In a blood analyzer, a 10 mm cable chain follows a carriage that moves front to rear. Its lower run needs something to lie on, and its fixed end needs an anchor.

Positions are from the front fixing screw:
- The part fastens to an upright plate by two M3 screws, 110 mm apart on a level line. They come through from the plate's far side, and their inner ends can't be reached.
- The chain's underside is 12 mm above the screws, and its centre line 66 mm from the plate.
- Its fixed end is level with the rear screw. At full reach its loop extends 71 mm ahead of the front screw; the last 40 mm may overhang.
- If the chain snags, the drive pulls with up to 62 N along its length.
- Tubes in the chain carry salt water.
- Quantity: 1,000 a year.

A plain angle does both jobs. The shelf reaches 75 mm from the plate, 4 mm past the chain's outer side. It is 152 mm long, from 32 mm ahead of the front screw to 10 mm behind the anchor.

The fixing leg turns down, 20 mm high, so the screws stay under the shelf and clear of the chain. Pressed-in M3 nuts take screws from the far side without a spanner. They must be the hardened stainless kind made for stainless sheet, as common ones are too soft to grip in it.

Two 7 x 2.5 mm slots lie astride the chain at its fixed end, for a cable tie. It holds the chain without a special end fitting.

A snag of 62 N acts 66 mm from the plate, so the screws share a couple of 62 × 66 / 110 = 37 N each, little for M3. Stainless 304, 1.5 mm thick, laser-cut and bent, needs no coating if a tube weeps.

The part in build123d (millimetres):

```python
"""Chain tray.

x runs from the upright plate toward the chain, y to the rear, z up.
The origin isn't the brief's datum: the front fixing screw meets the plate's near face at (-66, 40, 284).
"""

from build123d import *

WIDTH, HEIGHT, DEPTH = 260, 402, 394
HALF = WIDTH / 2
EDGE_R = 16  # upper long edges
EAVE = HEIGHT - EDGE_R - 2  # seam between top cover and side panels
SKIN, THIN, PLATE = 1, 1.5, 2  # sheet thicknesses
RETURN = 12.5  # rear flange of the side panels
SOCKETS, SOCKETS_AT = (92, 22), (90, 68)  # data sockets in the left side
WALL = 3.5
TAB_THICK = 2.4
PROBE_X, SAMPLING_Y = 87, -56
LIGHT_Z = 59
BAR_BRACKET_Y = -14
FLOOR = 36
FRAME_HALF = HALF - WALL
FRAME_TOP = HEIGHT - WALL
BACK = DEPTH - SKIN - PLATE  # inner face of the rear frame
PARTITION_X = 36
BOARD_X = -68  # outer face of the board plate
BRACE_Z = 195
POST_Y = 341
FAN_AT = (-28, 250)
EARTH_AT = (-99, 338)
BOND_AT = (-113, 290)
SENSOR_BOARD, SENSOR_HOLES, SENSOR_EYE, PCB = (30, 18), ((-10, -5), (-10, 5)), 8, 1.6
FLAG_REACH = 3
PARKED_Y = 106
TRAVERSE_OVERRUN = 3
TRAVERSE = PARKED_Y - SAMPLING_Y
TRAVERSE_FACE = PARTITION_X + PLATE
TRAVERSE_Z = (234, 300)
RAIL_Z = 286
WIDE_BLOCK = (51, 30, 12)
WIDE_PITCH = 30
BELT_Z = 255
DRIVE_Y = -45
TRAVERSE_SPAN = 225
BUFFER_D = 8
HOME_Z = 224
STATION_Z = 214
BLOCK_Y = 54
FLAG_Y = 27
CHAIN_X = 0
CHAIN_FLOOR = 296
CHAIN_ANCHOR = 150
SYRINGE_PLATE = ((196, 341), (46, 262))
SHIELD_Y = (42, 135)
SHIELD_Z = (56, 180)
CLIP_X = 46
CLIPS_Y = (127, 93, 49)
CLIP_LANES = 4
CLIP_LANE = 3.2
CLIP_WALL = 1.2
TRAY_Z = 356
TRAY_Y = (196, 370)
PUMP_AT, PUMP_BASE, PUMP_PLATE, DAMPER = (96, 235), (44, 126), (38, 106), (10, 12, 6)
AIR_PUMP_FOOT = (44, 12, 3)
AIR_PUMP_AT = (-25, 335)
CHAMBERS_X, CHAMBERS_Y, CHAMBER, CHAMBER_Z = -28, (46, 100, 154), (44, 76), 140  # vacuum, waste and air
DRIP_WALL = 1.5
DRIP_AT = (-24, 102)
METER_X = 110.5
METER_Y = 329
METER_EYES = (222, 254)
SHELF_Z, SHELF_Y = 262, (198, 368)
BENCH = (72, 150, 8)
BENCH_AT = (-16, 283)
SUPPLY_AT = (240, 110)
SUPPLY_PLATE = (160, 122)
BOARDS = {"drive": (170, 120), "main": (150, 110), "analog": (120, 90), "valve": (170, 50), "light": (44, 30), "sensor": SENSOR_BOARD, "meter": (64, 24)}
CLINCH_D = {3: 4.2, 4: 5.4}  # holes for self-clinching nuts
WAYS = {"+X": (1, 0, 0), "-X": (-1, 0, 0), "+Y": (0, 1, 0), "-Y": (0, -1, 0), "+Z": (0, 0, 1), "-Z": (0, 0, -1)}
CUT = Mode.SUBTRACT


def about(middle, size):
    return middle - size / 2, middle + size / 2


def grid(first, second):
    return [(a, b) for a in first for b in second]


def seats(way, level, points):
    """Places whose z points along way, on the plane at level; each point gives the other two coordinates."""
    k = "XYZ".index(way[1])
    return [Plane((*p[:k], level, *p[k:]), x_dir=(0, 1, 0) if k == 0 else (1, 0, 0), z_dir=WAYS[way]).location for p in points]


def across(axis, level):
    """The sketch plane across an axis; it shows the other two coordinates."""
    return {"X": Plane.YZ.offset(level), "Y": Plane.XZ.offset(-level), "Z": Plane.XY.offset(level)}[axis]


def prism(sketch, axis, span, mode=Mode.ADD, taper=0):
    """Extrudes a sketch from span[0] to span[1] along an axis."""
    way = Vector(WAYS["+" + axis]) * (1 if span[1] > span[0] else -1)
    return extrude(across(axis, span[0]) * sketch, abs(span[1] - span[0]), dir=way, taper=taper, mode=mode)


def outline(points, radius=0):
    """A polygon with rounded corners; a third number in a point is that corner's own radius."""
    turn = sum(a[0] * b[1] - b[0] * a[1] for a, b in zip(points, [*points[1:], points[0]]))
    with BuildSketch(mode=Mode.PRIVATE) as sketch:
        Polygon(*[p[:2] for p in points][::1 if turn > 0 else -1], align=None)
        for p in points:
            if r := p[2] if len(p) > 2 else radius:
                fillet(sketch.vertices().sort_by_distance((*p[:2], 0))[0], r)
    return sketch.sketch


def slots(points, length, width, angle=0):
    with BuildSketch(mode=Mode.PRIVATE) as sketch:
        with Locations(*points):
            SlotOverall(length, width, rotation=angle)
    return sketch.sketch


def beside(path, gaps):
    """The path moved to its left, each leg by its own gap."""
    legs = [(Vector(b) - Vector(a)).normalized() for a, b in zip(path, path[1:])]
    left = [Vector(-leg.Y, leg.X) for leg in legs]
    moves = [left[0] * gaps[0]]
    for m, n, g, h in zip(left, left[1:], gaps, gaps[1:]):
        moves.append(Vector(g * n.Y - h * m.Y, h * m.X - g * n.X) / m.cross(n).Z)
    moves.append(left[-1] * gaps[-1])
    return [(p[0] + move.X, p[1] + move.Y) for p, move in zip(path, moves)]


def bent(axis, path, span, t, radius=None):
    """Bent sheet along an axis. The path is one of its faces; the metal lies to the left of it, or to the right if t is negative."""
    radius = radius or abs(t)
    other = beside(path, [t] * (len(path) - 1))
    near, far = [path[0]], [other[0]]
    for a, b, c, q in zip(path, path[1:], path[2:], other[1:]):
        outside = (Vector(b) - Vector(a)).cross(Vector(c) - Vector(b)).Z * t > 0
        near.append((*b, radius + abs(t) * outside))
        far.append((*q, radius + abs(t) * (not outside)))
    prism(outline([*near, path[-1], other[-1], *far[::-1]]), axis, span)


def holes(places, d, depth=2 * PLATE):
    """Holes that reach depth to both sides of their places."""
    with Locations(*places):
        Hole(d / 2, depth)


LIGHT_BOARD_POINTS = [(-18, 9), (18, 9)]
LIGHT_BOARD_AT = seats("-Y", BAR_BRACKET_Y + THIN + 1.6, [(PROBE_X, LIGHT_Z - 4)])[0]
SHELL_SCREWS = [place for way, s in (("+X", 1), ("-X", -1)) for place in seats(way, s * (HALF - WALL + TAB_THICK - 0.1), grid([9.5], (72, 334)))]
FLANGE_X, EDGE_X = HALF - 7.5, HALF - RETURN - 4.8
ROWS_Z = (23, 199, EAVE - 8)
TOP_SCREWS = seats("+Y", DEPTH, grid((-EDGE_X, 0, EDGE_X), [EAVE + 6.5]))
RIGHT_SCREWS, LEFT_SCREWS = (seats("+Y", DEPTH, grid([s * FLANGE_X], ROWS_Z)) for s in (1, -1))
REAR_SCREWS = seats("+Y", DEPTH, [*grid((-EDGE_X, 0, EDGE_X), ROWS_Z[2:]), (EDGE_X, ROWS_Z[1]), (EDGE_X, 82), (-EDGE_X, 176), (-EDGE_X, 282), *grid((51, -62), ROWS_Z[:1])])
COVER_SCREWS = TOP_SCREWS + RIGHT_SCREWS + LEFT_SCREWS + REAR_SCREWS
PARTITION_SCREWS = seats("+Z", FLOOR + PLATE, grid([PARTITION_X - 12], (45, 140, 350)))
BOARD_PLATE_SCREWS = seats("+Z", FLOOR + PLATE, grid([BOARD_X - 10], (45, 150, 350)))
FRONT_FOOT_SCREWS = seats("-Z", FLOOR - PLATE, grid((-96, 0, 96), [12]))
FRONT_WALL_SCREWS = seats("-Y", 0, [*grid([PARTITION_X - 12], (60, 160)), *grid([BOARD_X + 12], (60, 215, 370))])
REAR_FOOT_SCREWS = seats("+Z", FLOOR + PLATE, grid((-45, 0), [BACK - 10]))
REAR_WET_SCREWS = seats("+X", PARTITION_X + PLATE, grid([BACK - 9], (112, 300, 345)))
REAR_DRY_SCREWS = seats("-X", BOARD_X, grid([BACK - 9], (112, 215, 345)))
RAIL_SCREWS = seats("+Z", FRAME_TOP, grid((-105, 105), (12, BACK - 10)))
POST_FOOT_SCREW = seats("-Z", FLOOR - PLATE, [(FRAME_HALF - 28, POST_Y + 14)])
BRACE_SCREWS = seats("+X", FRAME_HALF, grid((12, POST_Y + 6), [BRACE_Z - 7]))
FAN_POINTS = grid(about(0, 50), about(0, 50))
FAN_SEAT, EARTH_SEAT, BOND_SEAT = seats("+Z", FLOOR, [FAN_AT, EARTH_AT, BOND_AT])
AIR_PUMP_SEAT, DRIP_SEAT = seats("+Z", FLOOR, [AIR_PUMP_AT, DRIP_AT])
AIR_PUMP_POINTS = [(x, 0) for x in about(0, AIR_PUMP_FOOT[0] - 9)]
SOCKETS_SEAT, = seats("-X", THIN - FRAME_HALF, [SOCKETS_AT])
SOCKETS_POINTS = [(s * (SOCKETS[0] / 2 + 6), 0) for s in (-1, 1)]
SOCKET_BRACKET_SCREWS = seats("-Z", FLOOR - PLATE, grid([28 - FRAME_HALF], about(SOCKETS_AT[0], 80)))


def on(place, points, z=0):
    """Places on a piece that stands at place."""
    return [place * Pos(*point, z) for point in points]


def under(place, points, z=0):
    return [place * seat for seat in seats("-Z", z, points)]


def facing(origin, x_dir, z_dir):
    return Plane(origin, x_dir=WAYS[x_dir], z_dir=WAYS[z_dir]).location


WIDE_LENGTH = TRAVERSE + 2 * TRAVERSE_OVERRUN + WIDE_BLOCK[0]
WIDE_RAIL_AT = facing((TRAVERSE_FACE, PARKED_Y + BLOCK_Y - TRAVERSE / 2, RAIL_Z), "+Y", "+X")
WIDE_RAIL_POINTS = [(k * WIDE_PITCH, 0) for k in range(-3, 4)]
TRAVERSE_BUFFERS = on(WIDE_RAIL_AT, [(x, 0) for x in about(0, WIDE_LENGTH + BUFFER_D)])
TRAVERSE_DRIVE = facing((TRAVERSE_FACE, DRIVE_Y, BELT_Z), "+Y", "+X")
IDLER_PLATE_AT = TRAVERSE_DRIVE * Pos(TRAVERSE_SPAN, 0)
IDLER_SLOTS = [(-12, -15), (6, -15)]
TRAVERSE_SCREWS = seats("+X", TRAVERSE_FACE, [*grid((20, 92), [BELT_Z]), *grid((56, 114), [TRAVERSE_Z[0] + 7])])
TRAVERSE_SENSOR_AT = facing((PARTITION_X - PCB, SAMPLING_Y + FLAG_Y + FLAG_REACH - SENSOR_EYE, HOME_Z), "+Y", "+X")
STATION_SCREWS = seats("+X", PARTITION_X + SKIN, grid((40, 96, 170), [STATION_Z + 7.5]))
CHAIN_TRAY_SCREWS = seats("-X", BOARD_X, grid((40, 150), [CHAIN_FLOOR - 12]))
SYRINGE_SCREWS = seats("+X", TRAVERSE_FACE, grid((241.5, 284.5), (SYRINGE_PLATE[1][0] + 5.5, SYRINGE_PLATE[1][1] - 6)))
SHIELD_SCREWS = seats("+X", PARTITION_X + 2 * SKIN, grid((SHIELD_Y[0] - 5, SHIELD_Y[1] + 5), (70, 135)))
CLIPS, CLIP_EAR = seats("+Z", SHIELD_Z[1], grid([CLIP_X], CLIPS_Y)), (CLIP_LANES * CLIP_LANE / 2 + CLIP_WALL + 4, 0)
CLIP_SCREWS = [clip * Pos(*CLIP_EAR, CLIP_WALL) for clip in CLIPS]
TRAY_SCREWS = seats("+X", PARTITION_X + THIN, grid((TRAY_Y[0] + 14, TRAY_Y[1] - 28), [TRAY_Z + 22]))
PUMP_BASE_AT = Pos(*PUMP_AT, FLOOR)
PUMP_BASE_POINTS = grid(about(0, PUMP_BASE[0] - 10), about(0, PUMP_BASE[1] - 10))
DAMPER_POINTS = grid(about(0, PUMP_PLATE[0] - 12), about(0, PUMP_PLATE[1] - 12))
CHAMBERS = [Pos(CHAMBERS_X, y, CHAMBER_Z) * Rot(0, 0, 90) for y in CHAMBERS_Y]
CHAMBER_EARS = [(0, y) for y in about(0, CHAMBER[0] + 12)]
CHAMBER_BRACKET_SCREWS = seats("-X", BOARD_X, grid((35, 150), [CHAMBER_Z - 13]))
METER_BOARD_AT = facing((METER_X + PCB, METER_Y, sum(METER_EYES) / 2), "-Z", "-X")
METER_GATES, METER_BOARD_POINTS = ([(x, 0) for x in about(0, span)] for span in (METER_EYES[1] - METER_EYES[0], BOARDS["meter"][0] - 10))
SHELF_DRY_SCREWS = seats("-X", BOARD_X, grid((SHELF_Y[0] + 10, SHELF_Y[1] - 28), [SHELF_Z + 8]))
SHELF_WET_SCREWS = seats("+X", PARTITION_X, grid((SHELF_Y[0] + 10, SHELF_Y[1] - 28), [SHELF_Z + 8]))
BENCH_SEAT = Pos(*BENCH_AT, SHELF_Z + DRIP_WALL + DAMPER[1])
BENCH_POINTS = grid(about(0, BENCH[0] - 16), about(0, BENCH[1] - 20))
SUPPLY_SEAT, = seats("-X", BOARD_X - PLATE, [SUPPLY_AT])
SUPPLY_PLATE_POINTS = grid(about(0, SUPPLY_PLATE[0] - 30), about(0, SUPPLY_PLATE[1] - 12))
SUPPLY_PLATE_SCREWS = on(SUPPLY_SEAT, SUPPLY_PLATE_POINTS)


def behind(places, grip):
    """The far face of what lies under these places."""
    return [under(place, [(0, 0)], -grip)[0] for place in places]


CLINCHED = {  # the self-clinching nuts in each sheet, by thread
    "Base-1": {4: behind(PARTITION_SCREWS + BOARD_PLATE_SCREWS + REAR_FOOT_SCREWS, 2 * PLATE) + behind([s for s in COVER_SCREWS if s.position.Z < FLOOR], SKIN + PLATE),
               3: behind(on(FAN_SEAT, FAN_POINTS) + on(PUMP_BASE_AT, PUMP_BASE_POINTS) + on(AIR_PUMP_SEAT, AIR_PUMP_POINTS) + on(DRIP_SEAT, BENCH_POINTS), PLATE)},
    "Front frame-1": {4: behind(FRONT_FOOT_SCREWS, 2 * PLATE), 3: behind(SHELL_SCREWS, TAB_THICK - 0.1 + PLATE)},
    "Rear frame-1": {4: behind([s for s in COVER_SCREWS if s.position.Z > FLOOR], SKIN + PLATE) + behind(REAR_DRY_SCREWS, 2 * PLATE)},
    "Partition-1": {4: behind(FRONT_WALL_SCREWS[:2] + REAR_WET_SCREWS + TRAVERSE_SCREWS, 2 * PLATE),
                    3: behind(SYRINGE_SCREWS + SHIELD_SCREWS, 2 * PLATE) + behind(TRAY_SCREWS, THIN + PLATE) + behind(STATION_SCREWS, SKIN + PLATE)},
    "Board plate-1": {4: behind(FRONT_WALL_SCREWS[2:], 2 * PLATE), 3: behind(SUPPLY_PLATE_SCREWS, 2 * PLATE)},
    "Top rail-1": {4: behind(RAIL_SCREWS[2:], 2 * PLATE)},
    "Top rail-2": {4: behind(RAIL_SCREWS[:2], 2 * PLATE)},
    "Brace-1": {3: behind(BRACE_SCREWS, PLATE + THIN)},
    "Rear post-1": {4: behind(POST_FOOT_SCREW, 2 * PLATE)},
    "Traverse plate-1": {3: behind(on(WIDE_RAIL_AT, WIDE_RAIL_POINTS[::2]) + TRAVERSE_BUFFERS + on(IDLER_PLATE_AT, IDLER_SLOTS), PLATE) + on(TRAVERSE_SENSOR_AT, SENSOR_HOLES, PCB + PLATE)},
    "Idler plate-1": {3: behind([IDLER_PLATE_AT], 0)},
    "Chain tray-1": {3: behind(CHAIN_TRAY_SCREWS, PLATE + THIN)},
    "Chamber bracket-1": {3: behind(CHAMBER_BRACKET_SCREWS, PLATE + THIN) + [ear for chamber in CHAMBERS for ear in under(chamber, CHAMBER_EARS, -THIN)]},
    "Optics shelf-1": {4: behind(SHELF_DRY_SCREWS + SHELF_WET_SCREWS, 2 * PLATE), 3: under(BENCH_SEAT, BENCH_POINTS, -DAMPER[1] - DRIP_WALL - PLATE)},
    "Socket bracket-1": {3: behind(SOCKET_BRACKET_SCREWS, PLATE + THIN) + on(SOCKETS_SEAT, SOCKETS_POINTS, THIN)},
    "Pump base-1": {3: under(PUMP_BASE_AT, DAMPER_POINTS)},
    "Meter guard-1": {3: on(METER_BOARD_AT, METER_BOARD_POINTS, PCB + THIN)},
    "Shield-1": {3: behind(CLIP_SCREWS, CLIP_WALL + SKIN)},
    "Bar bracket-1": {3: on(LIGHT_BOARD_AT, LIGHT_BOARD_POINTS, PCB + THIN)},
}


def clinch_holes(sheet):
    for d, places in CLINCHED[sheet].items():
        holes(places, CLINCH_D[d], PLATE + 0.5)


x = BOARD_X + PLATE
with BuildPart() as tray:
    bent("Y", [(x, CHAIN_FLOOR - 20), (x, CHAIN_FLOOR), (CHAIN_X + 9, CHAIN_FLOOR)], (8, CHAIN_ANCHOR + 10), -THIN)
    prism(slots(grid(about(CHAIN_X - 1, 12), [CHAIN_ANCHOR]), 7, 2.5, 90), "Z", (CHAIN_FLOOR - THIN, CHAIN_FLOOR), CUT)  # cable ties
    clinch_holes("Chain tray-1")

result = tray.part
```
